We need the column wall that carries the lift gearbox, 120 a year. Measure x from the column's centre line (front is minus) and z from the floor. The wall runs from x -190 to 190 and z 15 to 2,310, and takes half of the column's 14.6 kN m of bending.

- Gearbox, outside, at (55, 2208): 200 mm face, 130 spigot, four M10 on a 165 circle, 780 N m at peak.
- Two 30 mm idler axles at (-94, 2184) and (45, 2069), 11 kN on the first, shared equally with the opposite wall.
- Inner web, 10 mm thick, centred on x -122: 180 mm tabs at z 774, 1186, 1598 and 2010.
- Deck, 10 mm thick, centred on z 440: 80 mm tabs at x ±80.
- Top cap: M5 screws at x -150, 0 and 150.
- Limit switches at x -145, z 1072 and 1606: two M5 each, 40 apart.
- 24 mm cable bushes at x -86, z 1072, 1606 and 1885.
- 16 mm grease access at x -158, z 922 and 1410.

Everything here is a flat outline with holes, so I laser-cut it from 10 mm S235. Half the column's moment gives 7.3 kN m / 241 cm³ = 30 MPa in the plate alone. The more heavily loaded axle presses on 30 x 10 mm with half of its 11 kN, which is 18 MPa.

The slots are 0.5 mm larger than their tabs, so that the wall drops over web and deck and sets them for welding. 10 mm hot-rolled plate may be 0.3 mm thicker, which is 0.1 mm too much for a 10.2 mm slot; a slot 10.5 mm wide takes it with 0.2 mm to spare. Welding then pulls the plate out of true. The gearbox seat is therefore faced afterwards, 1 mm deep and 202 mm across, in the same set-up as the 130 mm bore and the two axle seats. That sets the distances between the three axes.

The cap's three M5 threads go 12 mm down into the top edge, in the middle of the plate, which leaves 2.5 mm of steel on each side. The switch holes are tapped M5 as well, so no nuts are needed inside the column.

The part in FreeCAD (millimetres):

```python
"""Drive side, lying flat: y is the height from the floor (the brief's z), and z runs from the inner face (0) to the outer face (10)."""

import math
import FreeCAD as App
import Part
from FreeCAD import Vector

BASE_T = 15
COL_X, COL_Y, COL_TOP, WALL = 190, 160, 2310, 10  # half depth, half width, top of the walls, plate
FOOT_TOP = 445
WEB_X = -127
WEB_TABS, WEB_TAB_L = [774 + 412 * k for k in range(4)], 180
DECK_TAB_X, DECK_TAB_L, TAB_PLAY = 80, 80, 0.5  # the play admits plate that is 0.3 mm too thick
GREASE_HOLES, GREASE_D = [(-158, 922), (-158, 1410)], 16
SENSOR_X = -145
SENSOR_Z = (1072, 1606)
SENSOR_HOLES = 40
LEAD_X, LEAD_D, MOTOR_LEAD_Z = -86, 24, 1885
CAP_SCREWS = [(x, s * (COL_Y - WALL / 2)) for x in (-150, 0, 150) for s in (-1, 1)]
SPOT = 1  # depth of the seats that are faced after welding
DRIVE_AT, FRONT_IDLER_AT, LOWER_IDLER_AT = (55, 2208), (-94, 2184), (45, 2069)
AXLE_END_D = 30
REDUCER_SPIGOT = 130
REDUCER_CIRCLE = 165
REDUCER_FACE = 200
PITCH = {3: 0.5, 4: 0.7, 5: 0.8, 6: 1, 8: 1.25, 10: 1.5, 12: 1.75, 16: 2, 20: 2.5}
CLEAR = {3: 3.4, 4: 4.5, 5: 5.5, 6: 6.6, 8: 9, 10: 11, 12: 13.5, 16: 17.5}


def polar(r, degrees, centre=(0, 0)):
    return centre[0] + r * math.cos(math.radians(degrees)), centre[1] + r * math.sin(math.radians(degrees))


def bolt_circle(d, count, start=0, centre=(0, 0)):
    return [polar(d / 2, start + 360 * k / count, centre) for k in range(count)]


def holes(shape, d, points):
    return bores(shape, d, -1, WALL + 1, points)


def slot(shape, x, y, length_x, length_y):
    corner = Vector(x - length_x / 2, y - length_y / 2, -1)
    return shape.cut(Part.makeBox(length_x, length_y, WALL + 2, corner))


def bores(shape, d, start, end, points=((0, 0),), axis="z"):
    """Cylinders cut from start to end along an axis; points are the other two coordinates, in the order x, y, z."""
    low = min(start, end)
    for a, b in points:
        base, direction = {
            "x": (Vector(low, a, b), Vector(1, 0, 0)),
            "y": (Vector(a, low, b), Vector(0, 1, 0)),
            "z": (Vector(a, b, low), Vector(0, 0, 1)),
        }[axis]
        shape = shape.cut(Part.makeCylinder(d / 2, abs(end - start), base, direction))
    return shape


def tapped(shape, d, start, end, points=((0, 0),), axis="z"):
    """Blind coarse threads from start to end, with the core drilled three pitches further."""
    shape = bores(shape, d, start, end, points, axis)
    return bores(shape, d - PITCH[d], end, end + math.copysign(3 * PITCH[d], end - start), points, axis)


def column_side():
    """What both side plates share: the outline, the slots for the tabs of web and deck, and the greasing holes."""
    side = Part.makeBox(2 * COL_X, COL_TOP - BASE_T, WALL, Vector(-COL_X, BASE_T, 0))
    for z in WEB_TABS:
        side = slot(side, WEB_X + WALL / 2, z, WALL + TAB_PLAY, WEB_TAB_L + TAB_PLAY)
    for s in (-1, 1):
        side = slot(side, s * DECK_TAB_X, FOOT_TOP - WALL / 2, DECK_TAB_L + TAB_PLAY, WALL + TAB_PLAY)
    return holes(side, GREASE_D, GREASE_HOLES)


p = column_side()
p = holes(p, REDUCER_SPIGOT, [DRIVE_AT])
p = holes(p, CLEAR[10], bolt_circle(REDUCER_CIRCLE, 4, 45, DRIVE_AT))
p = holes(p, AXLE_END_D, [FRONT_IDLER_AT, LOWER_IDLER_AT])
p = holes(p, LEAD_D, [(LEAD_X, z) for z in (*SENSOR_Z, MOTOR_LEAD_Z)])
p = holes(p, 5, [(SENSOR_X, z + s * SENSOR_HOLES / 2) for z in SENSOR_Z for s in (-1, 1)])
p = bores(p, REDUCER_FACE + 2, WALL - SPOT, WALL, [DRIVE_AT])
p = tapped(p, 5, COL_TOP, COL_TOP - 12, [(x, WALL / 2) for x, y in CAP_SCREWS if y > 0], "y")

result = p
Part.show(result)
```
